- Job: weatherproof, insulating skin of a 35 kV outdoor fuse support. Both ends are live; a steel tongue at the middle is earthed.
- Datum: middle of the core, on its axis. The core ends at ±350 mm.
- It covers a glass-epoxy rod 29.7 mm across; a steel sleeve 40 mm across from −30 to +30; at each end a crimped barrel 40 mm across from 296 to 330, then a head 54 mm across to 350.
- The tongue, 40 × 8 mm with its thickness along the axis, leaves the sleeve radially. Its bend starts 50.8 mm from the axis.
- End faces carry bolted arms and must stay bare.
- Creepage from each end to the tongue: 900 mm or more.
- Stands 18 degrees off vertical, in rain, sun and dust.
- 3,000 a year.

A smooth half has only 350 mm of surface, so the creepage has to come from sheds. Each half carries thirteen at 21 mm pitch, alternately 112 and 97 mm across. Their faces add up to about 870 mm, and the trunk between them brings the path over 1,000 mm. The smaller sheds leave more open air between the large rims, so running water bridges them less easily.

HTV silicone is moulded directly over the finished core, which seals the rod without a glued joint. Rod and steel are primed first, as the rubber does not bond to them bare. The mould splits along the axis. Upper shed faces slope 9 degrees and undersides 1 degree; both tapers release from the mould. As the core leans 18 degrees, the upper faces fall 27 degrees outward on the low side, where water runs straight off, and 9 degrees inward on the high side, where it runs round the trunk to the low side. Rims are 2.5 mm thick and rounded, roots have 2.5 mm radii.

The trunk is 38 mm across, leaving about 4 mm over the rod. It thickens to 48 mm over the sleeve and barrels and 58 mm over the heads. A boot with 3 mm walls follows the tongue to 50 mm from the axis, just short of its bend.

The model, in FreeCAD:

```python
"""Housing. x runs along the core, with the -x end up in service; the tongue leaves toward -z."""

import math
import FreeCAD as App
import Part
from FreeCAD import Vector

HALF = 350  # insulator, middle to end face
EDGE = 1
ROD_D, BARREL_D, SLEEVE_L = 29.7, 40, 60
FITTING_D, FITTING_HEAD, FITTING_L = 54, 20, 54
COVER_D, NECK_D, TRUNK_D = 58, 48, 38
SHED_D, SHEDS, SHED_PITCH, FIRST_SHED = (112, 97), 13, 21, 36.5
SHED_RIM, SHED_SLOPE, SHED_DRAFT, SHED_ROOT = 2.5, 9, 1, 2.5
SEAM_W, SEAM_H = 0.6, 0.2  # parting line of the mould
TONGUE_W, TONGUE_T, TONGUE_KNEE = 40, 8, 53
SADDLE_Z, BOOT_L, BOOT_WALL = 10, 50, 3


def beside(points, gap):
    """The corners of a line that runs that far to the left of another."""
    left = [Vector(a.y - b.y, b.x - a.x, 0).normalize() for a, b in zip(points, points[1:])]
    return [p + (a + b) * (gap / (1 + a.dot(b))) for p, a, b in zip(points, [left[0]] + left, left + [left[-1]])]


def half_section(points, radii):
    """Face between the x axis and a line with rounded corners."""
    edges = []
    start = points[0]
    for a, p, b, r in zip(points, points[1:], points[2:], radii):
        back, ahead = (a - p).normalize(), (b - p).normalize()
        half_angle = back.getAngle(ahead) / 2
        reach = r / math.tan(half_angle)
        middle = p + (back + ahead).normalize() * (r / math.sin(half_angle) - r)
        arc_start, arc_end = p + back * reach, p + ahead * reach
        edges.append(Part.makeLine(start, arc_start))
        edges.append(Part.Arc(arc_start, middle, arc_end).toShape())
        start = arc_end
    first, last = points[0], points[-1]
    edges.append(Part.makeLine(start, last))
    edges += Part.makePolygon([last, Vector(last.x, 0, 0), Vector(first.x, 0, 0), first]).Edges
    return Part.Face(Part.Wire(edges))


def barrel(d, x0, x1):
    """A round along x."""
    return Part.makeCylinder(d / 2, x1 - x0, Vector(x0, 0, 0), Vector(1, 0, 0))


last_shed = FIRST_SHED + (SHEDS - 1) * SHED_PITCH
step = HALF - FITTING_HEAD - 2


def trunk_radius(x):
    return (TRUNK_D if FIRST_SHED < abs(x) < last_shed else NECK_D) / 2


# outline from end to end, over all sheds
line = [Vector(-HALF, COVER_D / 2, 0), Vector(-step, COVER_D / 2, 0), Vector(3 - step, NECK_D / 2, 0)]
for side, order in ((-1, reversed(range(SHEDS))), (1, range(SHEDS))):
    for i in order:
        x, r = side * (FIRST_SHED + i * SHED_PITCH), SHED_D[i % 2] / 2
        top, under = x - SHED_RIM / 2, x + SHED_RIM / 2
        r_top, r_under = trunk_radius(x - SHED_PITCH / 2), trunk_radius(x + SHED_PITCH / 2)
        line += [
            Vector(top - (r - r_top) * math.tan(math.radians(SHED_SLOPE)), r_top, 0),
            Vector(top, r, 0),
            Vector(under, r, 0),
            Vector(under + (r - r_under) * math.tan(math.radians(SHED_DRAFT)), r_under, 0),
        ]
line += [Vector(step - 3, NECK_D / 2, 0), Vector(step, COVER_D / 2, 0), Vector(HALF, COVER_D / 2, 0)]
radii = [SHED_ROOT if p.y <= COVER_D / 2 else 0.4 * SHED_RIM for p in line[1:-1]]
housing = half_section(line, radii).revolve(Vector(0, 0, 0), Vector(1, 0, 0), 360)

# parting line, drawn only on the side away from the tongue (+z)
seam_line = beside(line, SEAM_H)
seam_line[0].x = EDGE - HALF
seam_line[-1].x = HALF - EDGE
seam_radii = [r - math.copysign(SEAM_H, (p - a).cross(b - p).z)
              for a, p, b, r in zip(line, line[1:], line[2:], radii)]
seam = half_section(seam_line, seam_radii).extrude(Vector(0, 0, SEAM_W))
seam.translate(Vector(0, 0, -SEAM_W / 2))
seam.rotate(Vector(0, 0, 0), Vector(1, 0, 0), 90)
housing = housing.fuse(seam)

# boot over the tongue's root
boot_x, boot_y = TONGUE_T + 2 * BOOT_WALL, TONGUE_W + 2 * BOOT_WALL
boot = Part.makeBox(boot_x, boot_y, BOOT_L, Vector(-boot_x / 2, -boot_y / 2, -BOOT_L))
boot = boot.makeFillet(BOOT_WALL, [e for e in boot.Edges if e.BoundBox.ZLength > BOOT_L - 1])
housing = housing.fuse(boot)

# no rubber enters the crimps or the tapped holes
for d, depth in ((BARREL_D, FITTING_L), (FITTING_D, FITTING_HEAD)):
    housing = housing.cut(barrel(d, HALF - depth, HALF))
    housing = housing.cut(barrel(d, -HALF, depth - HALF))

# rod, sleeve and tongue
housing = housing.cut(barrel(ROD_D, FITTING_HEAD - HALF, HALF - FITTING_HEAD))
housing = housing.cut(barrel(BARREL_D, -SLEEVE_L / 2, SLEEVE_L / 2))
tongue = Part.makeBox(TONGUE_T, TONGUE_W, TONGUE_KNEE - SADDLE_Z,
                      Vector(-TONGUE_T / 2, -TONGUE_W / 2, -TONGUE_KNEE))
housing = housing.cut(tongue)

result = housing
Part.show(result)
```
